Two hydraulic cylinders raise a dredging head. Each cylinder's eye sits between a pair of these lugs, welded to the head's folded 4 mm housing. The datum is the auger's axis; y is aft and z is up.

- Pin: 25 mm, at y = 72, z = 170. It must line up through both lugs after welding.
- Housing: its rear wall is upright at y = 124. It meets an upper flat at z = 72, which rises forward at 30°.
- The rear wall bends away below z = −48.
- Cylinder eye: 42 mm across, turning freely.
- A flag on the pin is held by an M8 screw, 34 mm from the pin's centre, 62° below the aft direction.
- Load per lug at 21 MPa: 8 kN pull, aft and 19 to 33° upward; 13 kN push.
- Underwater; 240 a year.

The thin housing is the weak member, not the lug. A foot on the upper flat alone would pull that sheet outward. I let the plate wrap round the housing's corner, with 127 mm of seam along the upper flat and 101 mm down the rear wall. At the corner each sheet stiffens the other against a pull square to it, and the foot ends 18 mm above the next bend.

The plate is 10 mm S235. Round the pin it is 54 mm across, which leaves 29 mm of metal beside the hole: 8 kN over 290 mm² is 28 MPa. The 13 kN push bears on the hole with 52 MPa.

The pin hole is laser cut at 23 mm, because welding shifts the pair. A reamer alone would follow the shifted holes, so after welding both are bored in line to 24.8 mm and then reamed to 25. Every lug has the flag's M8 thread, so one shape fits all four places.

The model, in build123d:

```python
"""Ram lug. Wraps round the corner of the shroud (the head's housing), so that the rear wall takes the cylinder's force.
Drawn flat from the auger's axis: the model's x is the head's y (aft), its y is the head's z (up), and its z runs through the plate."""

import math
from build123d import *

UP = (Align.CENTER, Align.CENTER, Align.MIN)
PLATE_T = 10
PIN_D = 25
FLAG_REACH = 34
FLAG_WAYS = {"lift": 90, "base": -90, "eye": -62}
SHROUD_T = 4
SHROUD_R = 120
NECK_ANGLE = 30
SHROUD_OUT = SHROUD_R + SHROUD_T
RAM_EYE = (72, 170)


def polar(r, angle, centre=(0, 0)):
    return centre[0] + r * math.cos(math.radians(angle)), centre[1] + r * math.sin(math.radians(angle))


def point(frame, x=0.0, y=0.0, z=0.0):
    return (frame * Pos(x, y, z)).position


tan = lambda angle: math.tan(math.radians(angle))
NECK = Rot(-NECK_ANGLE, 0, 0)


def rod(d, low, high, frame=Location(), mode=Mode.ADD):
    with Locations(frame * Pos(0, 0, low)):
        Cylinder(d / 2, high - low, align=UP, mode=mode)


def bore(d, low, high, frame=Location()):
    rod(d, low, high, frame, Mode.SUBTRACT)


SHROUD_CORNERS = (-SHROUD_R * tan(22.5), SHROUD_R * tan((90 - NECK_ANGLE) / 2))


def facet(along, out):
    """A point (y, z) of the head: along the shroud's upper facet toward the rear, and out from the auger's axis."""
    return tuple(point(NECK, 0, along, out))[1:]


corner, foot = SHROUD_OUT * tan((90 - NECK_ANGLE) / 2), SHROUD_CORNERS[0] + 20
with BuildPart() as lug:
    with BuildSketch():
        Polygon(facet(-55, SHROUD_OUT), (SHROUD_OUT, corner), (SHROUD_OUT, foot), (SHROUD_OUT + 12, foot), (SHROUD_OUT + 30, corner + 10), polar(26.5, 35, RAM_EYE),
            polar(26.5, 150, RAM_EYE), align=None)
        with Locations(RAM_EYE):
            Circle(27)
            Circle(PIN_D / 2, mode=Mode.SUBTRACT)
    extrude(amount=PLATE_T)
    bore(8, 0, PLATE_T, Pos(*polar(FLAG_REACH, FLAG_WAYS["eye"], RAM_EYE)))

result = lug.part
```
